Background: a robot's turret turns on a pedestal, and must be stopped mechanically about 172° either way if the control loses its position.

- A peg, 28 in diameter, hangs from the turret at radius 198. It reaches from 105 down to 75 above a milled seat on the pedestal.
- The seat is 63 long radially, from radius 183, and at least 150 wide. It has two M12 threads, 90 apart on a straight line across the seat, 198 from the turret's axis.
- Inside, a fixed flange ends at radius 174.
- The drive can push with 1,500 N m at its peak.
- The turret's underside, 105 above the seat, must pass freely.
- 20 a year, in a hot and dusty foundry.

1,500 N m at 198 mm is 7.6 kN, pushing sideways near the top of whatever stands on the seat. An upright with a broad foot suits that, and its outline can be laser-cut from 25 mm S355 plate in one piece.

The upright is 25 wide. Peg and block then touch with their centres 26.5 apart, and asin(26.5/198) = 7.7° short of half a turn gives the 172°. Its top is at 100, so it overlaps the peg by 25 and clears the turret by 5.

Below 70 the sides spread to 60 wide at the foot. With the push in the middle of the overlap, the narrow section sees 7.6 kN × 17.5 mm over 2,604 mm³, or 51 MPa. The foot is 120 × 25 with two 13.5 holes, and the tilt loads one screw with about 6 kN. This covers the drive's push, not a run-in at full speed.

CAD program (CadQuery, mm):

```python
"""Stop block. It stands on the seat at y = 0, with y up; z runs outward along the radius, from its inner face."""

import cadquery as cq

CLEAR = {3: 3.4, 4: 4.5, 5: 5.5, 6: 6.6, 8: 9, 10: 11, 12: 13.5, 16: 17.5, 20: 22}
STOP_PEG = (28, 30)
STOP_T, STOP_FOOT, STOP_H, STOP_SCREWS = 25, (120, 25), 100, [-45, 45]

(w, h), x = STOP_FOOT, STOP_T / 2
# A third number rounds that corner.
half = [(w / 2, 0), (w / 2, h, 3), (30, h, 4), (x, STOP_H - STOP_PEG[1], 20), (x, STOP_H, 3)]
corners = half + [(-c[0], *c[1:]) for c in reversed(half)]

part = cq.Workplane("XY").polyline([c[:2] for c in corners]).close().extrude(STOP_T)
for cx, cy, r in [c for c in corners if len(c) > 2]:
    part = part.edges(cq.selectors.NearestToPointSelector((cx, cy, STOP_T / 2))).fillet(r)

result = (
    part.copyWorkplane(cq.Workplane("ZX", origin=(0, h, STOP_T / 2)))
    .pushPoints([(0, y) for y in STOP_SCREWS])
    .hole(CLEAR[12])
)
```
